Four guide posts hang under a lifting deck and keep it from moving sideways. This part joins a post to the deck frame. 400 a year.

Above it is a 40 mm square tube with 6 mm corner radii. An 18 mm hole goes through both walls of the tube on the post's axis, for a hex key and an M10 screw with a 16 mm head. Below is the post: hardened, 25 mm in diameter, with a square end and an M10 thread 20 deep. It must be replaceable. When the robot brakes with a full load, each post is pushed sideways with 270 N, 155 mm below this joint at full lift. The posts' bearings swivel and slide to where the posts end up, and are then screwed tight at half lift, so exact position isn't needed. But the lift is 60 mm and each bearing has only 0.3 mm of play, so the posts must stand parallel. Indoors.

The push gives 270 × 0.155 = 42 N·m, and a hardened post shouldn't be welded. So the post is screwed up against a welded pad, and the clamped joint takes the moment over the post's full 25 mm face.

The pad is 9.53 mm S235, laser-cut to 36 x 50. Across the tube, 36 leaves 2 mm each side under the rounded corners for the weld. Lengthwise, 50 covers the tube's 18 mm hole with 16 mm to spare at each end. The screw's head rests on the pad inside that hole and passes through an 11 mm bore.

A seat 25.4 across and 2 deep is milled in the underside. It centres the post and takes the side push off the screw. The bearings make up for a post's position, but not for its lean. From half lift the post travels 30 mm each way with 0.15 mm of play to each side, so it may lean 0.15 / 30 = 0.005, or 0.13 mm across its 25 mm face. Welding can pull a pad further than that, so I mill the four seats after the deck frame is welded, all in one setting, which makes their floors parallel.

The part in CadQuery (millimetres):

```python
"""Post pad."""

import cadquery as cq

SHELF_T = 9.53
CLEAR = {3: 3.4, 4: 4.5, 5: 5.5, 6: 6.6, 8: 9, 10: 11, 12: 13.5}
POST_PAD = (36, 50)
POST_SEAT = 2
POST_SEAT_D = 25.4


pad = (
    cq.Workplane("XY")
    .box(*POST_PAD, SHELF_T, centered=(True, True, False))
    .edges("|Z")
    .fillet(4)
    .faces("<Z")
    .workplane(origin=(0, 0, 0))
    .cboreHole(CLEAR[10], POST_SEAT_D, POST_SEAT)
)

result = pad
```
